- Keeps falling chips off a ball screw, and lets the user see the screw.
- Datums: x from the drive end of an aluminium base, y from the centreline, z from the underside.
- It lies on supports at z 66: one from x 3 to 26, one from x 309.5 to 321.5, one from x 326 to 336.
- M4 threads at x 9 and x 330, 9 each side. At x 330, collars 6 across and 2.3 high stand on the support, under the screw heads.
- End walls at x 0 and 336.
- A carriage runs beneath, up to z 64.5, and rises on both sides of the strip at y ±26.
- Fixtures pass over at z 72.
- 10 to 40 °C. 300 a year.

Clear, tough and thin points to polycarbonate, routed from 2 mm sheet. Glass would not survive a dropped tool.

The strip is 334 x 49 mm. That leaves 1 mm at each end wall and 1.5 mm to the carriage on each side.

Polycarbonate grows about 42 millionths per degree more than the aluminium base. Over the 321 mm between screws and 30 degrees that is 0.4 mm, enough to bow a strip fixed at both ends. So only the drive end has round holes. The far end has 6.4 mm slots, open to the edge, that slide on the collars. These are 0.3 mm higher than the sheet, so the screws never pinch it.

Sag is the limit. Between supports 283 mm apart, taken as hinged, 2 mm sheet sinks about 1.3 mm of the 1.5 mm available. The screwed drive end holds it higher, but a hand pressing on the middle will touch the carriage, and slow creep is still to be tested.

The part in CadQuery (millimetres):

```python
"""Top strip. x and y are the brief's; z 0 here is the strip's underside, which lies at the brief's z 66."""

import cadquery as cq

CLEAR = {3: 3.4, 4: 4.5}
BASE_L = 336
STRIP_W, STRIP_T, STRIP_END_GAP, STRIP_CORNER_R = 49, 2, 1, 1
STRIP_SLOT_W = 6.4
STRIP_SCREW_XS = (9, 330)
STRIP_SCREW_Y = 9
STRIP_HOLES, STRIP_SLOTS = ([(x, side * STRIP_SCREW_Y) for side in (-1, 1)] for x in STRIP_SCREW_XS)

strip = (
    cq.Workplane("XY")
    .box(BASE_L - 2 * STRIP_END_GAP, STRIP_W, STRIP_T, centered=(True, True, False))
    .edges("|Z")
    .fillet(STRIP_CORNER_R)
    .translate((BASE_L / 2, 0, 0))
)
holes = cq.Workplane("XY").pushPoints(STRIP_HOLES).circle(CLEAR[4] / 2).extrude(STRIP_T)
slots = (
    cq.Workplane("XY")
    .pushPoints([(BASE_L, y) for _, y in STRIP_SLOTS])
    .slot2D(2 * (BASE_L - STRIP_SCREW_XS[1] + STRIP_END_GAP) + STRIP_SLOT_W, STRIP_SLOT_W)
    .extrude(STRIP_T)
)

result = strip.cut(holes).cut(slots)
```
